Under the frame of a small quadcopter hangs a soft-pouch battery that pilots swap by hand. This part locates it. Datum: centre of the frame's top face, nose to -y, z up, mm.

- The frame's underside is at z -2. Along x = 0 it offers a spine 4 wide.
- M2 screws come down at (0, ±18.0) and end at z -4. Their thin nuts, 4 across flats and 1.2 thick, must be held here without a spanner. Nothing sharp may touch the battery.
- The battery is 65 x 18 x 11, its long edges rounded by 3, its top at z -6.1.
- A rubber band, 6.5 wide, goes round this part and the battery at y = 0 and pulls with 7 N. The battery pulls down with 1.8 N in flight.
- With the battery out, a USB plug with a 10.6 x 8.5 grip comes up at (6.6, -10.8), its long side at 45° to x.
- Motor plugs at (±12.4, ±5.0) pull out downward.
- Quantity: 20,000 a year.

The battery needs a smooth bed and the screws need safe ends. One injection-moulded PP piece gives both.

The bed is 1 mm thick with a flat 15 mm wide. Lips at 45° lie 0.2 mm off the battery's rounded edges and centre it. At 18.4 mm across the lips, the bed leaves the motor plugs free to come down.

Four ribs, 0.9 mm wide, bear on the frame's spine and take knocks on the battery from below. They stop short of the middle and leave a 7.5 mm gap for the 6.5 mm band.

Each screw has a 6.4 mm boss. The nut is pressed into a hexagon 0.08 mm undersize, where it can't turn or drop out. It lies with its lower face at z -4, flush with the screw's end, so 2.1 mm separates metal from the battery. The nuts go in from below through a slight lead-in.

One side is cut back by an 11 x 8.9 mm opening for the USB plug, which also interrupts one rib.

CAD program (FreeCAD, mm):

```python
"""Pack cradle."""

import math
import FreeCAD as App
import Part
from FreeCAD import Vector

STACK_PITCH = 25.5  # whoop board pattern, M2, turned 45 degrees
STACK_R = STACK_PITCH / math.sqrt(2)
STACK_XY = [(-STACK_R, 0), (STACK_R, 0), (0, STACK_R), (0, -STACK_R)]  # the sides, tail, nose
M2_CLEAR = 2.2
LEAD_IN = 0.3
PLATE_T = 2
BOARD_Z = 2.8
BOARD_TURN = 45
SHOULDER_THREAD_L = 4
NUT_AF, NUT_H = 4, 1.2  # DIN 439 thin nut
PRESS = 0.08  # each nut's seat is this much narrower than the nut
USB_AT = (12.3, -3)
USB_GRIP = (11, 8.9)
PACK_H = 11
PACK_TOP = -6.1
CRADLE_WALL, CRADLE_DRAFT, CRADLE_BOSS_D, CRADLE_RIB_X = 1, 1, 6.4, 1.4
CRADLE_PLAN = [(CRADLE_BOSS_D / 2 - 0.6, STACK_R + 1), (10, 9.5, 3)]
CRADLE_FLAT, CRADLE_LIP = 7.5, 1  # half the bed's flat, and the lips that centre the pack by its corners, at 45 degrees
BED_Z = PACK_TOP + CRADLE_WALL
NUT_Z = -SHOULDER_THREAD_L  # in the cradle: the screw ends flush with its nut, inside the boss
BAND_W, BAND_T, BAND_BITE = 6.5, 1.2, 0.15  # as fitted: 40% longer than free, it pulls with 7 N, and 6 to 9 on a pack 1 mm off size
DECK = PACK_H + BAND_T - BAND_BITE - PACK_TOP


def slope(angle):
    return math.tan(math.radians(angle))


def both_sides(half):
    """A whole outline from its half on +x."""
    return [*half, *((-x, *rest) for x, *rest in reversed(half) if x)]


def outline(corners):
    """A closed wire through corners (x, y, z)."""
    points = [Vector(*c) for c in corners]
    return Part.makePolygon([*points, points[0]])


def rectangle(centre, width, length, z):
    """A closed wire round an upright rectangle's plan, at the height z."""
    x, y = centre
    return outline([(x + sx * width / 2, y + sy * length / 2, z) for sx, sy in ((-1, -1), (1, -1), (1, 1), (-1, 1))])


def hexagon(centre, flat, z):
    """A closed wire with its flats at the radius `flat` and a corner on +x, at the height z."""
    r = flat / math.cos(math.pi / 6)
    turns = [i * math.pi / 3 for i in range(6)]
    return outline([(centre[0] + r * math.cos(a), centre[1] + r * math.sin(a), z) for a in turns])


def cone(centre, r, at, lean, low, high):
    """An upright cone of radius r at the height `at`, which widens upward by the angle `lean`."""
    r_low, r_high = (r + (z - at) * slope(lean) for z in (low, high))
    return Part.makeCone(r_low, r_high, high - low, Vector(*centre, low))


def edge_xy(sx, sy, out, along):
    """A point by the edge of the square circuit board above the frame, turned 45 degrees, in that quarter: out from the centre, and along the edge toward the corner on the x axis."""
    return sx * (out + along) / math.sqrt(2), sy * (out - along) / math.sqrt(2)


def usb_place():
    """The USB socket hangs under the board: +z is its mouth."""
    turn = App.Rotation(Vector(0, 0, 1), BOARD_TURN) * App.Rotation(Vector(1, 0, 0), 180)
    return App.Placement(Vector(*edge_xy(1, -1, *USB_AT), BOARD_Z), turn)


def bed_top():
    """Corners (x, z) from the middle of the bed's upper face out to the edge of its lip."""
    out = CRADLE_WALL / math.sqrt(2)
    return [(CRADLE_FLAT + CRADLE_WALL * slope(22.5), BED_Z), (CRADLE_FLAT + CRADLE_LIP + out, PACK_TOP - CRADLE_LIP + out)]


def make_pack_cradle():
    ear_z, rib_end = NUT_Z + NUT_H, BAND_W / 2 + 0.5

    section = both_sides([*bed_top(), (CRADLE_FLAT + CRADLE_LIP, PACK_TOP - CRADLE_LIP), (CRADLE_FLAT, PACK_TOP)])
    bed = Part.Face(outline([(x, -STACK_R, z) for x, z in section])).extrude(Vector(0, 2 * STACK_R, 0))

    corners = both_sides([*CRADLE_PLAN, *((x, -y, *r) for x, y, *r in reversed(CRADLE_PLAN))])
    plan = Part.Face(outline([(x, y, 0) for x, y, *r in corners])).extrude(Vector(0, 0, -DECK))
    side_x, side_y, side_r = CRADLE_PLAN[1]
    side_edges = [
        e for e in plan.Edges
        if abs(abs(e.CenterOfMass.x) - side_x) < 1e-4 and abs(abs(e.CenterOfMass.y) - side_y) < 1e-4
    ]
    bed = bed.common(plan.makeFillet(side_r, side_edges))

    added = []
    # ribs that bear on the plate's spine; the band lies between them
    rib_w, rib_l = CRADLE_WALL * 0.9, STACK_R - rib_end
    narrower = 2 * (-PLATE_T - BED_Z) * slope(CRADLE_DRAFT)
    for sx in (-1, 1):
        for sy in (-1, 1):
            centre = (sx * CRADLE_RIB_X, sy * (STACK_R + rib_end) / 2)
            foot = rectangle(centre, rib_w, rib_l, BED_Z)
            top = rectangle(centre, rib_w - narrower, rib_l - narrower, -PLATE_T)
            added.append(Part.makeLoft([foot, top], True, True))
    for centre in STACK_XY[2:]:
        added.append(cone(centre, CRADLE_BOSS_D / 2, -PLATE_T, -CRADLE_DRAFT, PACK_TOP, -PLATE_T))
    cradle = bed.multiFuse(added).removeSplitter()

    seat = (NUT_AF - PRESS) / 2
    for centre in STACK_XY[2:]:
        nut = Part.Face(hexagon(centre, seat, ear_z)).extrude(Vector(0, 0, -NUT_H))
        cradle = cradle.cut(nut)
        # the lead-in to each nut's seat
        mouth = hexagon(centre, seat + LEAD_IN / 2, PACK_TOP)
        cradle = cradle.cut(Part.makeLoft([mouth, hexagon(centre, seat, NUT_Z)], True, True))
        cradle = cradle.cut(Part.makeCylinder(M2_CLEAR / 2, DECK, Vector(*centre, -DECK)))

    usb = Part.makeBox(*USB_GRIP, DECK, Vector(-USB_GRIP[0] / 2, -USB_GRIP[1] / 2, 0))
    usb = usb.makeFillet(1, [e for e in usb.Edges if e.BoundBox.ZLength > DECK / 2])
    cradle = cradle.cut(usb.transformed(usb_place().toMatrix()))
    return cradle.removeSplitter()


result = make_pack_cradle()
Part.show(result)
```
